Where the last crossbeam's leg meets a crawler's side frame, a pair of these parts inside the frame must back the leg's two cheeks although the track's recoil spring runs straight through them. Heights are from the floor and widths from the track's centre plane: the frame is a channel open below, 264 mm wide inside, roof at 392, inside bends 18; the spring is 180 in diameter on an axis 298 high, and a spring seat of the same diameter, with an upright tab 100 wide that reaches 389, has to slide through lengthwise at assembly. Roller strips lie from 93 to 143 on each side, between heights 170 and 186, and must stay free of the part, as must the chain guards under them, whose inner faces stand 64 from the centre and turn outward against the strips' undersides with an outside radius of 18, and the chain, whose rail runs at 93; the leg brings up to 58 kN acting at the track's centre, and the yearly need is 160.

A 188 mm hole gives the spring 4 mm all round, and a 108 mm slot above it lets the seat's tab through. That cuts the plate open at the roof, so the two cheeks of metal beside the spring, 38 mm wide at its axis, can only be tied together underneath.

The tie has little height. It dips to 160 over a width of 110, between the roller strips and their guards, which leaves 44 mm of metal under the hole, and slopes up to 225 at the walls. That clears the strips' corners by 4.6 mm, the guards' bends by 5.5 and the chain's rail by 67. The strips can then turn as the frame twists.

Thickness makes up for some of the missing depth: 31.75 mm S355, cut to outline and welded to the walls. In a tie that went down only to 182, with 22 mm under the hole, I estimate 280 to 350 MPa. The upper figure reaches the yield of plate this thick, 345 MPa, so such a tie has no reserve.

With 44 mm the tie has four times the section in bending. Even with no help from the frame's roof, the middle of each tie carries 14.5 kN on a lever of 118 mm, or 167 MPa, about half the yield. Toward the leg the lever grows: where the slope leaves 47 mm beside the hole it is 194 mm, which gives about 240 MPa, or 70% of the yield. The tie is still the place to measure on the first chassis, above all on that side.

The model, in FreeCAD:

```python
"""Spring diaphragm. Behind the last crossbeam's leg; the tensioner passes through it, so it is tied below the spring. The roller strips stay free to turn as the frame twists."""

import math
import FreeCAD as App
import Part
from FreeCAD import Vector

T8 = 7.94
T32 = 31.75
BEND_R = 18
PITCH = 135
SOLE_H = 30  # from the pins to the shoe
SHOE_WEB = 6
GROUSER_H = 19
PIN_Z = SOLE_H + SHOE_WEB + GROUSER_H
TEETH = 21  # the chain takes every second gap
LINK_TURN = 720 / TEETH
PITCH_R = PITCH / 2 / math.sin(math.radians(LINK_TURN / 2))
AXLE_Z = PIN_Z + PITCH_R
SPRING_RISE = 14  # of the tensioner's axis over the idler's, so that the spring clears the last roller
SPRING_Z = AXLE_Z + SPRING_RISE
SEAT_TAB_W = 100
SPRING_D = 180
FRAME_W, FRAME_TOP = 280, 400
FRAME_INNER_U = FRAME_W / 2 - T8
SPRING_ROOM = 4  # round the tensioner where it passes through the plate
KEEL_TOP, KEEL_LOW, KEEL_W, KEEL_R = 225, 160, 110, 30  # the tie under the spring slopes down from the walls, clear of the roller strips and the chain guards


def outline(corners):
    """A polygon of corners (x, y) or (x, y, radius)."""
    points = [Vector(c[0], c[1], 0) for c in corners]
    bends = []  # the points where each corner starts, passes and ends
    for i, corner in enumerate(corners):
        p = points[i]
        if len(corner) == 2:
            bends.append([p])
            continue
        radius = corner[2]
        back = (points[i - 1] - p).normalize()
        ahead = (points[(i + 1) % len(points)] - p).normalize()
        half = back.getAngle(ahead) / 2
        setback = radius / math.tan(half)
        middle = p + (back + ahead).normalize() * (radius / math.sin(half) - radius)
        bends.append([p + back * setback, middle, p + ahead * setback])
    edges = []
    for i, bend in enumerate(bends):
        edges.append(Part.LineSegment(bends[i - 1][-1], bend[0]).toShape())
        if len(bend) == 3:
            edges.append(Part.Arc(*bend).toShape())
    return Part.Face(Part.Wire(edges))


def inner_plate(low):
    """The inside of the channel, from its roof down to low; y is the height above the floor."""
    half, roof = FRAME_INNER_U, FRAME_TOP - T8
    return [(half, low), (half, roof, BEND_R), (-half, roof, BEND_R), (-half, low)]


plate = outline(inner_plate(KEEL_TOP) + [(s * KEEL_W / 2, KEEL_LOW, KEEL_R) for s in (-1, 1)])
plate = plate.extrude(Vector(0, 0, T32))

# the spring's round opening, with the seat tab's slot up through the roof
spring_r = SPRING_D / 2 + SPRING_ROOM
slot_u = SEAT_TAB_W / 2 + SPRING_ROOM
slot_low = SPRING_Z + math.sqrt(spring_r**2 - slot_u**2)
left, right = Vector(-slot_u, slot_low, 0), Vector(slot_u, slot_low, 0)
bore = Part.Arc(left, Vector(0, SPRING_Z - spring_r, 0), right).toShape()
slot = Part.makePolygon([right, Vector(slot_u, FRAME_TOP, 0), Vector(-slot_u, FRAME_TOP, 0), left])
opening = Part.Face(Part.Wire([bore] + slot.Edges)).extrude(Vector(0, 0, T32))

result = plate.cut(opening)
Part.show(result)
```
